Grass enters a mower deck under its front rim, and stones must not leave the same way. A flexible curtain is needed across that opening, 300 a year.

It lies on the rim's outer face, an arc of 613 mm radius, held by 18 M6 screws 51 mm apart along the arc and pressed down by a steel strap 26 mm high, centred on them. Heights run from the screw line: the rim's lower edge is 15 mm below, the blades' edges 93 mm below, and the ground 113 mm below at the lowest cut. The rim's ends, where the side walls start, lie 21 mm past the last screws. Over its last 25 mm at each end the rim reaches down to 103 mm below the screw line. Tall grass, stones, sun and frost all meet it. The blades' tips, which throw the stones, run at 96 m/s.

The curtain has to give way to grass yet stand in a stone's path, so I hang two layers of 4 mm EPDM rubber sheet, which sun and frost don't crack. Both layers are the same part, 600 a year. It is flat when cut and takes the rim's curve as the screws go in.

It hangs 110 mm below the screws: past the blades' edges by 17 mm, and just off level ground at the lowest cut. Above the screws it rises 15 mm, so the strap grips it over its full height.

Eight slits, 2.5 mm wide, divide it into flaps, most of them about 100 mm wide. Grass then lifts one outer flap and the two behind it, while the rest stay down. The slits end at the strap's lower edge, so the clamped band stays whole.

One layer would be too light: a flap weighs about 46 g, and a 30 g stone at 96 m/s may well swing it aside and fly on. So a second sheet goes over the first, turned end for end, which puts its slits one screw further along. A stone then has to swing an inner flap and the two outer ones that overlap it, about 140 g together. The weak spot is at one end, where the last inner flap is only 85 mm wide and lies behind a single outer one: about 100 g together.

The outer sheet lies 4 mm further out, and stretches by 3 mm toward each end to meet its screws. I ask the deck's designer for front screws 5 mm longer, and for a front strap rolled to a radius 4 mm larger, its holes 0.3 mm further apart. The model below is the inner sheet.

Whether the two layers keep stones in is not yet shown: a fast stone may still swing all three flaps. Before the series starts, the deck must pass a thrown-object test with both layers on.

At each end the rubber runs 35 mm past the last screw, which laps the joint between rim and wall by about 14 mm and leaves no gap at the corner. The screw holes are 6.6 mm.

The part in CadQuery (millimetres):

```python
"""Front skirt, the inner of two alike, bent as it sits on the rim. z runs up, and the screw line lies at z = 165; x and y are measured from the crankshaft, with the front toward -y."""

import math
import cadquery as cq

CLEAR = {3: 3.4, 4: 4.5, 5: 5.5, 6: 6.6, 8: 9, 10: 11, 12: 13}  # clearance holes
DECK_Y = 25
RIM_R, RIM_Y = 613, -448  # outer radius and foremost point of the front rim
SKIRT_T, SKIRT_Z, SKIRT_TOP, SKIRT_PITCH, SKIRT_BOLT_Z, STRAP_W, SLIT = 4, 55, 180, 51, 165, 26, 2.5
FRONT_BOLTS = 18
SKIRT_END = 35


def polar(r, angle, centre=(0, 0)):
    return centre[0] + r * math.cos(math.radians(angle)), centre[1] + r * math.sin(math.radians(angle))


RIM_CENTRE = (0, RIM_Y + RIM_R - DECK_Y)
FRONT_SKIRT = (RIM_CENTRE, RIM_R, -90, FRONT_BOLTS)


def skirt_places(skirt, z):
    """A place at each bolt of a skirt, on the deck's face, with Z outward and Y up."""
    centre, r, middle, bolts = skirt
    angles = [middle + math.degrees((k - (bolts - 1) / 2) * SKIRT_PITCH / r) for k in range(bolts)]
    return [
        cq.Plane(origin=(*polar(r, a, centre), z), xDir=(*polar(1, a + 90), 0), normal=(*polar(1, a), 0))
        for a in angles
    ]


def skirt_angle(skirt, end):
    """From a skirt's middle to the place that lies end past its last bolt."""
    return math.degrees(((skirt[3] - 1) / 2 * SKIRT_PITCH + end) / skirt[1])


def skirt_strip(skirt, t, low, high, end):
    centre, r, middle, _ = skirt
    half = skirt_angle(skirt, end)
    inner, outer = ([polar(radius, middle + k * half, centre) for k in (-1, 0, 1)] for radius in (r, r + t))
    strip = (
        cq.Workplane("XY", origin=(0, 0, low))
        .moveTo(*inner[0])
        .threePointArc(inner[1], inner[2])
        .lineTo(*outer[2])
        .threePointArc(outer[1], outer[0])
        .close()
        .extrude(high - low)
    )
    for place in skirt_places(skirt, SKIRT_BOLT_Z):
        strip = strip.cut(cq.Workplane(place).cylinder(3 * t, CLEAR[6] / 2))
    return strip


skirt = FRONT_SKIRT

rubber = skirt_strip(skirt, SKIRT_T, SKIRT_Z, SKIRT_TOP, SKIRT_END)
# The outer sheet is turned end for end, and so has its slits at the screws between these.
for place in skirt_places(skirt, SKIRT_Z)[2:-1:2]:
    rubber = rubber.cut(
        cq.Workplane(place).box(SLIT, 2 * (SKIRT_BOLT_Z - STRAP_W / 2 - SKIRT_Z), 3 * SKIRT_T)
    )

result = rubber
```
